Splash guard wanted, 200 a year, for the lower corners of a farm robot's end plates.

The end plate is upright, 4 mm thick, with its outer corner cut off at a slant. The slanted edge is 189 mm long and rises outward at 54° to the floor. Take the edge's lower end and the plate's inner face as datum. Behind the plate turns a tyre, 404 mm across and 112 wide; its tread comes within 214 mm of the inner face. It throws wet soil and leaves out past that edge. The guard should catch them there and stiffen the edge against knocks from table legs.

A flange of the robot's leg lies on the same inner face and ends 25 mm inward of the lower datum point. A mudguard lies just above the upper end. Fitters reach behind the plate by hand. The guard stays on for life.

What the tyre throws has to be stopped just inside the slanted edge, so the guard is a plain angle: one wall that follows the edge and stands 130 mm back from the plate, and a 32 mm foot against the plate. That leaves 84 mm to the tread, enough for clods to fall out.

It is 156 mm long on an edge of 189, so both ends stay inside the plate's corners, and the foot passes the leg's flange by about 5 mm.

In 3 mm 5052 with one bend it needs no tool, and the bend lies along the edge that takes the knocks. Three 5 mm rivets, 68 mm apart and 20 mm in from the wall, hold it, since it never has to come off. The piece is short enough to tumble, which takes the burr off for the fitters' hands. Powder coat follows.

CAD program (CadQuery, mm):

```python
"""Knee. The splash guard behind the end plate's slanted edge: x runs in from that edge, z along it.

y = 0 is the plate's inner face, and z = 0 the guard's middle, 89 mm up the slanted edge from the edge's lower end.
"""

import cadquery as cq

SHEET = 3
RIVET_HOLE = 5.2

knee = (
    cq.Workplane("XY", origin=(0, 0, -78))
    .moveTo(0, 130)
    .lineTo(0, 2 * SHEET)
    .tangentArcPoint((2 * SHEET, 0), relative=False)
    .lineTo(32, 0)
    .lineTo(32, SHEET)
    .lineTo(2 * SHEET, SHEET)
    .tangentArcPoint((SHEET, 2 * SHEET), relative=False)
    .lineTo(SHEET, 130)
    .close()
    .extrude(156)
    .copyWorkplane(cq.Workplane("XZ"))
    .pushPoints([(20, s) for s in (-68, 0, 68)])
    .hole(RIVET_HOLE, SHEET)
)

result = knee
```
